- Base of a window cleaning robot: carries nearly all units and closes the suction room over two turning wheels. 30,000 a year.
- Datum: glass z = 0, robot's middle x = y = 0, +y up the pane.
- Drives at y = ±74, standing at z = 22: each has a 16 mm spigot toward the glass with a 16 x 1.5 O-ring, and three screws at 30.4 mm radius (120°, 233°, 307°; the lower drive is turned by 180°).
- Wheel tracks at z = 15.8, radius 45.8 to 49.2. On each runs a 4 x 4 mm foam ring with 0.25 mm film, to be squeezed to 2.8 mm.
- Air goes from both wheels to a central fan; its duct cover's underside is at z = 31, with a 2 mm foam gasket.
- Cover: 264 x 129 mm outline, seam at z = 32. Six screws: (±29, 121.3) at z = 38, (51.5, ±20) at z = 34.2, (-58.4, ±42) at z = 32.
- Other units, as (x, y): fan screws at (±24.3, ±31.1); circuit board at z = 48 on posts at (-41.5, 30.5), (-32, 100) and (-2, 110.5); spray nozzles at (±43, 0), with 19 mm seals and caps at z = 28; pump in a 15 mm sleeve at (38, -27.5); battery, 25.5 x 59 x 20.5 mm, at (-40.5, 64); 20 mm speaker at (-10.5, 125.7), z = 42.
- Water tank over the lower drive: 6 mm couplings at (6, -111) and (31, -60); screws at (28, -101), z = 27, and (-29, -122.5), z = 36.
- Left waist: M8 socket at y = 17, z = 37.6, for a plug nut 12 mm across; rope anchor, 7 x 10 mm, at y = -23.5, z = 27, pulled toward +y with 600 N.
- Carries a lithium pack, so it must resist flame. Wet surroundings.

Everything meets here, so I make it one moulding, in flame-retardant PC-ABS because of the battery. The floor is 2 mm thick and the outer wall about 2.2 mm.

Under the floor, two ring grooves hold the foam seals. Their beds lie at z = 18.85, which leaves the foam 2.8 mm above its film, and their 1.2 mm walls keep foam and film from wandering. Each drive's spigot passes through an 18.5 mm gland that squeezes the O-ring by 0.3 mm.

A walled duct, 38 x 89 mm, joins both wheels. Its rim ends at z = 29.6, so the gasket is squeezed from 2 to 1.4 mm.

The socket sits in a niche 14 mm wide, open to the side and toward the glass. The mould's cavity can form it, and the plug's nut has room. The rope anchor's boss stands on both floor and wall, with a rib beside it: 600 N on 7 x 10 mm is 8.6 MPa on average. But the rope pulls at the mouth, 5 mm from the hole's middle, so the peak there is 8.6 x (1 + 6 x 5 / 10) = 34 MPa, and 45 MPa if the rope lies 2 mm off the wall. PC-ABS yields at about 55 MPa. That leaves little in hand for a part that catches a fall, and only 2.2 mm of plastic stands beside the hole, so moulded samples must hold the 600 N before release. Two side pins form the holes for socket and anchor.

CAD program (CadQuery, mm):

```python
"""Chassis."""

import math
import cadquery as cq

LENGTH = 292
PAD_D = 144
DISC_Y = (LENGTH - PAD_D) / 2
WALL, THIN, DRAFT, SKIN_DRAFT = 2.2, 2, 0.7, 2
BASE = 20
FLOOR = 22
SEAM = 32
LIP = 2
REBATE_Z = SEAM + LIP + 0.2
PLAN = [(14, 131.3, 260), (42, 128.5, 24), (58.6, 92, 100), (64.7, 39.5, 7), (58, 31, 9)]
TANK_END_MORE = 1.5  # the lower end is so much longer than the upper
GRILLE_X = -10.5
GRILLE_Z = 42
WAIST_X = -PLAN[-1][0]
JACK_AT = (17, 37.6)
JACK_THREAD = 8
JACK_NOSE = 4
JACK_FLANGE = 1
NICHE_W, NICHE_R, NICHE_WALL = 14, 5, 1.6  # room for the plug's 12 mm union nut
ANCHOR_AT = (-23.5, 27)
ANCHOR_D = 7
ANCHOR_L = 10
TUB_Z = 45.1
SUMP_Z = 27
OUTLET_AT = (6, -111)
RETURN_AT = (31, -60)
TRACK_R, TRACK_W, TRACK_Z, FOAM_T, FILM_T, FOAM_SQUEEZE = 49.5, 4, 15.8, 4, 0.25, 1.2
PILOT = 2.3
CLEAR = 3.2
BOSS = 6
WELL = 6.2
COVER_SCREWS = [(i * 29, 121.3, 38) for i in (1, -1)] + [(x, j * y, z) for x, y, z in ((51.5, 20, REBATE_Z), (-58.4, 42, SEAM)) for j in (1, -1)]
TANK_SCREWS = [(28, -101, SUMP_Z), (-29, -122.5, 36)]
FLOOR_RIBS = [(-21, 110, 31, 1.2), (15, 124.5, 1.2, 11), (44, 31, 26, 1.2), (-44.5, -33, 27, 1.2), (-2, -121, 47, 1.2), (16, -124, 1.2, 14)]
SPIGOT_D = 16
CORD, CORD_SQUEEZE, GLAND_DEPTH = 1.5, 0.3, 2  # O-ring 16 x 1.5 on the spigot
CASE_BOSS_R = 30.4
CASE_BOSS_ANGLES = (120, 233, 307)
DUCT_W = 38
DUCT_L = 89
DUCT_R = 7
DECK_Z = 31
GASKET_T = 2
GASKET_SQUEEZE = 0.6
FAN_LUG_R = 39.5
FAN_LUG_ANGLE = 52
NOZZLE_X = 43
SEAL_D = 19
CAP_Z = 28
CAP_EAR = 14.5
HOSE_D = 4
PUMP_AT = (38, -27.5)
SLEEVE_D = 15
SLEEVE_L = 12
COUPLING_D = 6
FEED_X = 41
FEED_CLIPS = (-58, -92)
LEAD_CLIP = (32.5, 23)
BATTERY_AT = (-40.5, 64)
BATTERY_SIZE = (25.5, 59, 20.5)
SPEAKER_D, SPEAKER_Y, SPEAKER_RIM = 20, 125.7, 2
BOARD_Z = 48
BOARD_POSTS = [(-41.5, 30.5), (-32, 100), (-2, 110.5)]


def lean(height, angle=DRAFT):
    return abs(height) * math.tan(math.radians(angle))


def polar(r, angle):
    return r * math.cos(math.radians(angle)), r * math.sin(math.radians(angle))


def rounded(corners, z, inset=0):
    """A wire at height z through counterclockwise (x, y, corner radius), moved inward by the inset."""
    bends = []
    for (x0, y0, _), (x, y, r), (x1, y1, _) in zip(corners[-1:] + corners[:-1], corners, corners[1:] + corners[:1]):
        before = cq.Vector(x - x0, y - y0).normalized()
        after = cq.Vector(x1 - x, y1 - y).normalized()
        bend = before.cross(after).z / (1 + before.dot(after))  # tangent of half the turn
        corner = cq.Vector(x, y, z) + (cq.Vector(-before.y, before.x) - before * bend) * inset
        reach = (r - inset * math.copysign(1, bend)) * abs(bend) if r else 0
        bends.append((corner - before * reach, before, corner + after * reach))
    edges = []
    for (_, _, last), (start, tangent, end) in zip(bends[-1:] + bends[:-1], bends):
        edges.append(cq.Edge.makeLine(last, start))
        if (end - start).Length > 1e-6:
            edges.append(cq.Edge.makeTangentArc(start, tangent, end))
    return cq.Wire.assembleEdges(edges)


def drafted(corners, root, tip, angle=DRAFT, inset=0):
    """A plan outline as a solid that narrows from z = root to z = tip; with a negative angle it widens."""
    return cq.Solid.makeLoft([rounded(corners, root, inset), rounded(corners, tip, inset + lean(tip - root, angle))], True)


HALF = PLAN + [(x, -y - TANK_END_MORE * (y > 100), r) for x, y, r in PLAN[::-1]]
OUTLINE = [(-x, y, r) for x, y, r in HALF] + HALF[::-1]


def walls(inset, end):
    """The plan from the seam to another height, leaning in from it."""
    return drafted(OUTLINE, SEAM, end, SKIN_DRAFT, inset)


def oblong(x, y, w, h, r=0):
    return [(x + i * w / 2, y + j * h / 2, r) for i, j in ((-1, -1), (1, -1), (1, 1), (-1, 1))]


def post(x, y, d, root, tip, angle=DRAFT):
    """A round boss or core pin, d across at its tip."""
    at, way = cq.Vector(x, y, root), cq.Vector(0, 0, tip - root)
    if angle:
        return cq.Solid.makeCone(d / 2 + lean(tip - root, angle), d / 2, abs(tip - root), at, way)
    return cq.Solid.makeCylinder(d / 2, abs(tip - root), at, way)


def bore(x, y, d, z0, z1):
    return post(x, y, d, z0, z1, 0)


def lead_in(x, y, d, mouth, end, c=0.4):
    """The chamfer at the mouth of a bore that runs toward z = end."""
    return post(x, y, d - 0.2, mouth, mouth + math.copysign(c + 0.1, end - mouth), 45)


def pilot(x, y, mouth, end, d=PILOT):
    """The drafted hole for a thread-forming screw."""
    return post(x, y, d + 0.1 - 2 * lean(end - mouth, 0.5), mouth, end, 0.5)


def rib(x, y, w, h, root, tip, turn=0):
    """A drafted block, w x h at its tip, turned about the z axis."""
    block = drafted(oblong(x, y, w, h), root, tip, inset=-lean(tip - root))
    return block.rotate(cq.Vector(0, 0, 0), cq.Vector(0, 0, 1), turn) if turn else block


def fork(x, y, gap, length, root, tip):
    """Two prongs that hold a hose or a lead, which runs along y."""
    return [rib(x + side * (gap / 2 + 0.6), y, 1.2, length, root, tip) for side in (1, -1)]


def turned(points):
    """An (r, z) outline revolved about z."""
    return cq.Workplane("XZ").polyline(points).close().revolve(360, (0, 0, 0), (0, 1, 0)).val()


def group(*solids):
    return cq.Workplane("XY").newObject(solids)


DRIVES = [cq.Location(cq.Vector(0, DISC_Y, 0)), cq.Location(cq.Vector(0, -DISC_Y, 0), cq.Vector(0, 0, 1), 180)]
CASE_MOUNTS = [polar(CASE_BOSS_R, a) for a in CASE_BOSS_ANGLES]
FAN_LUGS = [polar(FAN_LUG_R, a) for a in (FAN_LUG_ANGLE, 180 - FAN_LUG_ANGLE, 180 + FAN_LUG_ANGLE, -FAN_LUG_ANGLE)]
CAP_SCREWS = [(i * NOZZLE_X, j * CAP_EAR) for i in (1, -1) for j in (1, -1)]
DECK_TOP = DECK_Z + THIN
PANEL_X = WAIST_X + JACK_NOSE + JACK_FLANGE + 0.2
PORTS = [(*OUTLET_AT, 0), (*RETURN_AT, 90)]


def niche(more=0, inner=PANEL_X):
    """The socket's niche, open to the side and toward the glass; with more, the tongue that holds it."""
    (y, z), half = JACK_AT, NICHE_W / 2 + more
    top, wide = z + half, half + lean(z + half - BASE + 1, 1)
    back = (
        cq.Workplane("XZ")
        .polyline([(-90, BASE - 2), (inner + lean(z - BASE + 2, 0.5), BASE - 2), (inner - lean(60 - z, 0.5), 60), (-90, 60)])
        .close()
        .extrude(60, both=True)
    )
    return (
        cq.Workplane("YZ", origin=(-80, 0, 0))
        .polyline([(y - wide, BASE - 1), (y + wide, BASE - 1), (y + half, top), (y - half, top)])
        .close()
        .extrude(35)
        .edges("|X and >Z")
        .fillet(NICHE_R + more)
        .intersect(back)
        .val()
    )


def duct_plan(more=0):
    return oblong(0, 0, DUCT_W + 2 * more, DUCT_L + 2 * more, DUCT_R + more)


GLAND_D = SPIGOT_D + 0.1 + 2 * (CORD - CORD_SQUEEZE)


def waist_pins(outer=2):
    """The holes for the socket and for the rope anchor."""
    inward = cq.Vector(1, 0, 0)
    return [
        cq.Solid.makeCylinder((JACK_THREAD + 0.2) / 2, outer + THIN + 0.2, cq.Vector(PANEL_X - outer, *JACK_AT), inward),
        cq.Solid.makeCylinder(ANCHOR_D / 2, outer + ANCHOR_L + 0.1, cq.Vector(WAIST_X - outer, *ANCHOR_AT), inward),
    ]


LEAD_TURN = 40

towers, root = COVER_SCREWS + TANK_SCREWS, FLOOR - 1
body = (
    cq.Workplane(obj=walls(0, BASE))
    .faces("<Z")
    .edges()
    .fillet(1.2)
    .union(group(drafted(OUTLINE, SEAM, SEAM + LIP, SKIN_DRAFT, 1.1)))
    .cut(group(drafted(OUTLINE, SEAM + LIP + 1, FLOOR, SKIN_DRAFT, WALL - lean(LIP + 1, SKIN_DRAFT))))
    .union(group(*[post(x, y, WELL + 3.4, root, z) for x, y, z in towers]))
)

# A tongue carries the socket. The rope anchor's boss stands on floor and wall, and a rib ties it in
body = body.union(group(niche(NICHE_WALL, PANEL_X + THIN).intersect(walls(0, 60).fuse(walls(0.5, root)))))
y, z = ANCHOR_AT
body = body.union(group(rib(WAIST_X + ANCHOR_L / 2 + 0.5, y, ANCHOR_L - 1.2, ANCHOR_D + 4.4, root, z + ANCHOR_D / 2 + 1.5)))
body = body.union(group(rib(WAIST_X + 12, y - ANCHOR_D / 2 - 2.4, 22, 1.4, root, z + 2)))
duct = drafted(duct_plan(), root, DECK_Z - GASKET_T + GASKET_SQUEEZE).cut(drafted(duct_plan(-THIN), root, DECK_Z, -DRAFT))
body = body.union(group(duct))
body = body.union(group(*[post(x, y, BOSS + 0.6, root, DECK_Z) for x, y in FAN_LUGS]))
body = body.union(group(*[post(x, y, 4.4, DECK_Z, DECK_TOP - 0.4) for x, y in FAN_LUGS]))
body = body.union(group(*[post(x, y, BOSS, root, BOARD_Z, 0.5) for x, y in BOARD_POSTS], *[post(x, y, BOSS, root, CAP_Z) for x, y in CAP_SCREWS]))

# Nozzle seats with a notch for the leads, and the pump's socket
for side in (1, -1):
    x = side * NOZZLE_X
    collar = post(x, 0, SEAL_D + 2.8, root, CAP_Z).cut(post(x, 0, SEAL_D + 0.1, CAP_Z + 1, root))
    notch = rib(SEAL_D / 2, 0, 6, 4, CAP_Z + 1, FLOOR + 0.8, 90 + side * LEAD_TURN).translate(cq.Vector(x, 0, 0))
    body = body.union(group(*[rib(x, j * (SEAL_D / 2 + 1.7), 3.6, 1.6, root, CAP_Z - 0.3) for j in (1, -1)]))
    body = body.union(group(*fork(side * LEAD_CLIP[0], LEAD_CLIP[1], 2.2, 4, root, FLOOR + 5)))
    body = body.union(group(collar.cut(notch)))
body = body.union(group(post(*PUMP_AT, SLEEVE_D + 2.2, root, FLOOR + SLEEVE_L, 0.5).cut(post(*PUMP_AT, SLEEVE_D - 0.4, FLOOR + SLEEVE_L + 1, root, 0.5))))

# Guides with a funnel hold the tank's couplings upright, and forks the feed hose
for x, y, turn in PORTS:
    guide = post(x, y, COUPLING_D + 3, root, TUB_Z - 1, 0.5).cut(post(x, y, COUPLING_D, TUB_Z, root, 0.5)).cut(lead_in(x, y, COUPLING_D + 0.4, TUB_Z - 1, root))
    slot = rib(4, 0, 8, HOSE_D + 0.2, TUB_Z, root, turn).translate(cq.Vector(x, y, 0))
    body = body.union(group(guide.cut(slot)))
body = body.union(group(*[prong for y in FEED_CLIPS for prong in fork(FEED_X, y, HOSE_D - 0.3, 5, root, SUMP_Z - 0.4)]))

# Low ribs fence the battery in
(x, y), (w, length, h) = BATTERY_AT, BATTERY_SIZE
body = body.union(
    group(
        rib(x - 2, y + length / 2 + 1.1, 12, 1.2, root, FLOOR + 7),
        rib(x + w / 2 + 1.1, y - 15, 1.2, 12, root, FLOOR + 7),
        rib(x - w / 2 - 1.1, y + 8, 1.2, 16, root, FLOOR + 7),
    )
)

# Two grooved rails and a rest carry the speaker
y = SPEAKER_Y - SPEAKER_RIM / 2
groove = rib(GRILLE_X, y, SPEAKER_D, SPEAKER_RIM, GRILLE_Z + 4, root)
body = body.union(group(*[rib(GRILLE_X + side * (SPEAKER_D / 2 - 0.1), y, 3.6, 4.8, root, GRILLE_Z + 3).cut(groove) for side in (1, -1)]))
body = body.union(group(rib(GRILLE_X, y, 1.2, 4.8, root, GRILLE_Z - SPEAKER_D / 2)))

# Floor ribs
body = body.union(group(*[rib(x, y, w, h, root, FLOOR + 3) for x, y, w, h in FLOOR_RIBS]))

for place in DRIVES:
    # A groove holds the wheel's seal and its film; the wheel's track runs between its walls
    inner, outer, lip, bed = TRACK_R - TRACK_W - 0.1, TRACK_R + 0.1, TRACK_Z - 0.5, TRACK_Z + FILM_T + FOAM_T - FOAM_SQUEEZE
    track = turned([(inner - 1.3, BASE + 1), (inner - 1.2, lip), (inner - 0.05, lip), (inner, bed), (outer, bed), (outer + 0.05, lip), (outer + 1.2, lip), (outer + 1.3, BASE + 1)])
    body = body.union(group(track.moved(place)))
    # The gear case's spigot passes the floor in an O-ring; the screws within the seal are shut by their heads and clamped bosses
    body = body.union(group(post(0, 0, GLAND_D + 3.6, BASE + 1, BASE - 1.4).moved(place)))
    gland = turned([(0, FLOOR - GLAND_DEPTH), (GLAND_D / 2 - 0.02, FLOOR - GLAND_DEPTH), (GLAND_D / 2, FLOOR - 0.3), (GLAND_D / 2 + 0.3, FLOOR), (0, FLOOR)])
    body = body.cut(group(gland.moved(place)))
    port = bore(0, 0, 2 * (TRACK_R - TRACK_W - 1.5), BASE - 1, FLOOR + 1).moved(place).intersect(drafted(duct_plan(-THIN - 1), BASE - 1, FLOOR + 1, 0))
    body = body.cut(group(port))
    body = body.cut(group(*[bore(x, y, d, BASE - 2, FLOOR + 1).moved(place) for x, y, d in [(0, 0, SPIGOT_D + 0.3), *((*at, CLEAR) for at in CASE_MOUNTS)]]))

body = body.cut(group(niche(), *waist_pins()))
body = body.cut(group(*[post(side * NOZZLE_X, 0, 10, BASE - 1, FLOOR + 0.1, 35) for side in (1, -1)]))
body = body.cut(group(*[post(x, y, WELL, BASE - 1, z - THIN, 0.5) for x, y, z in towers], *[post(x, y, 3, BASE - 1, BOARD_Z - 10.5, 0.5) for x, y in BOARD_POSTS]))
body = body.cut(group(*[bore(x, y, CLEAR, z - 3, z + 1) for x, y, z in towers], *[pilot(x, y, BOARD_Z, BOARD_Z - 8.5) for x, y in BOARD_POSTS]))
body = body.cut(group(*[pilot(x, y, DECK_TOP, FLOOR - 0.7) for x, y in FAN_LUGS], *[pilot(x, y, CAP_Z, FLOOR - 0.7) for x, y in CAP_SCREWS]))

result = body
```
